- A balance has one wide TARE key, 38 x 12 mm, over two small switches wired in parallel. This part carries the finger's push from the key to the switches; either one may close.
- Datum: the switch side of the circuit board, midway between the switches; x along the key, z towards the finger.
- Switches: round buttons 6.8 mm across at x = ±10 mm, tops at z = 8.5 mm, stroke 0.3 mm. Their bodies, 12 x 12 mm, end at z = 3.5 mm.
- Key: a flexible foil, underside at z = 10.2 mm. Leave 0.2 mm of play, so that the foil never holds a switch down.
- The housing's opening round the part is 38 x 14 mm clear.
- Load: up to 5.5 N, anywhere on the key, its ends included.
- 3,000 a year.

A press at the end of the key must work as well as one in the middle. The bar is therefore 35 mm long and 10 mm wide, and lies loose on both buttons, free to rock. It is injection-moulded in ABS.

- **Top plate:** 1.5 mm thick, which fills the height from the buttons at 8.5 mm to 10 mm and leaves the 0.2 mm of play.
- **Strength:** 5.5 N at the very end acts 7.5 mm beyond a button's middle. That is 41 N mm, or about 11 MPa in the plate alone, which ABS bears easily.
- **Sockets:** two round sockets, 3 mm deep and 7.3 mm wide at the mouth, drop over the 6.8 mm buttons and keep the bar in place. Their rims stay 2 mm above the switch bodies, far more than the 0.3 mm stroke.
- **Middle:** it is cored out between the sockets, which leaves walls of about 1.3 mm and avoids a thick lump that would sink.

The part in CadQuery (millimetres):

```python
"""Tare bar; z = 0 is at the tops of the buttons, 8.5 mm above the circuit board."""

import cadquery as cq

SWITCH_H = 10
TARE_SPAN = 10
TARE_SWITCH_H = 8.5
DRAFT = 1


def pad(length, width, r, z0, z1):
    """A block or pocket that narrows by its draft from z0 to z1."""
    outline = cq.Sketch().rect(length, width).vertices().fillet(r)
    return (
        cq.Workplane("XY", origin=(0, 0, z0))
        .placeSketch(outline)
        .extrude(z1 - z0, taper=DRAFT)
    )


roof, ends = SWITCH_H - TARE_SWITCH_H, [(s * TARE_SPAN, 0) for s in (-1, 1)]

# Round holes that narrow by their draft from the open underside
pins = (
    cq.Workplane("XY", origin=(0, 0, -3))
    .pushPoints(ends)
    .circle(7.3 / 2)
    .extrude(3, taper=DRAFT)
)

bar = (
    pad(35, 10, 1.5, 0, roof)
    .union(pad(29.8, 9.8, 4.5, 0, -3))
    .cut(pins)
    .cut(pad(10, 7.2, 1, -3, 0))
)

result = bar
```
